Four motor leads run down the middle of a robot's forearm tube to plugs in the wrist. The tube rolls 180 degrees each way against the elbow behind it. The leads must take that twist in their free length behind the wrist, not at the plugs.

Design the piece that makes them turn with the tube. It sits 20 mm inside the tube's front end, which is open until the wrist is fitted. The bore there is 76 mm, left as cast. The leads lie on the tube's axis: two of 4.5 mm and two of 4 mm, together about 10.4 mm across. They already carry plugs of up to 12 × 14 mm.

There is no outside load beyond the leads' own stiffness. Some grease may be about. Quantity: 300 a year.

The piece has to grip a rough bore on the outside and soft leads on the inside, without screws in a place nobody can reach later. A rubber disc does both by squeeze.

It is laser-cut from 6 mm NBR sheet, which stands grease. The outside is 78 mm, 2 mm over the bore, so it holds by friction and follows the cast surface. The hole is 9 mm. The bundle measures about 10.4 mm, so the rubber presses on all four leads without a hard edge.

The plugs don't pass a 9 mm hole. The fitter therefore slits the disc with a knife from edge to hole, lays it round the leads and pushes it into the open tube. The bore then holds the slit shut.

CAD program (build123d, mm):

```python
"""Lead holder, flat on z = 0 about the tube's axis. A rubber disc in the forearm tube; it grips the wrist's leads, so that the tube's roll twists them behind the wrist and not at their plugs."""

import math
from collections import namedtuple
from build123d import *

class Side(namedtuple("Side", "way at")):
    """A face that looks along "+X" ... "-Z". Places on it are the piece's other two coordinates, in order."""

    @property
    def normal(self):
        return Vector(*((k == self.way[1]) * int(self.way[0] + "1") for k in "XYZ"))

    def point(self, a=0, b=0):
        return Vector(*{"X": (self.at, a, b), "Y": (a, self.at, b), "Z": (a, b, self.at)}[self.way[1]])

    def place(self, a=0, b=0):
        return Location(Plane(self.point(a, b), (0, 1, 0) if self.way[1] == "X" else (1, 0, 0), self.normal))

    def below(self, depth):
        return Side(self.way, self.at - depth * int(self.way[0] + "1"))


def outline(circles, axis="Z", at=0, inset=0):
    """The wire of an outline, square to an axis."""
    spot = Side("+" + axis, at).point
    circles = [(a, b, r - inset) for a, b, r in circles]
    if len(circles) == 1:
        return Wire([Edge.make_circle(circles[0][2], Plane(Side("+" + axis, at).place(*circles[0][:2])))])
    runs = [math.atan2(q[1] - p[1], q[0] - p[0]) - math.acos((p[2] - q[2]) / math.dist(p[:2], q[:2])) for p, q in zip(circles, circles[1:] + circles[:1])]
    on = lambda c, t: spot(c[0] + c[2] * math.cos(t), c[1] + c[2] * math.sin(t))
    edges = []
    for k, c in enumerate(circles):
        come, go = runs[k - 1], runs[k]
        turn = (go - come) % math.tau if c[2] > 0 else -((come - go) % math.tau)
        if c[2]:
            edges.append(Edge.make_three_point_arc(on(c, come), on(c, come + turn / 2), on(c, go)))
        edges.append(Edge.make_line(on(c, go), on(circles[(k + 1) % len(circles)], go)))
    return Wire(edges)


TUBE_BORE = 76
HOLDER_T = 6


def plate(circles, t, *openings):
    """A laser-cut blank; openings are outlines."""
    with BuildPart() as blank:
        extrude(Face(outline(circles), [outline(o) for o in openings]), t, dir=(0, 0, 1))
    return blank.part


result = plate([(0, 0, TUBE_BORE / 2 + 1)], HOLDER_T, [(0, 0, 4.5)])  # a knife slits it to go round the leads
```
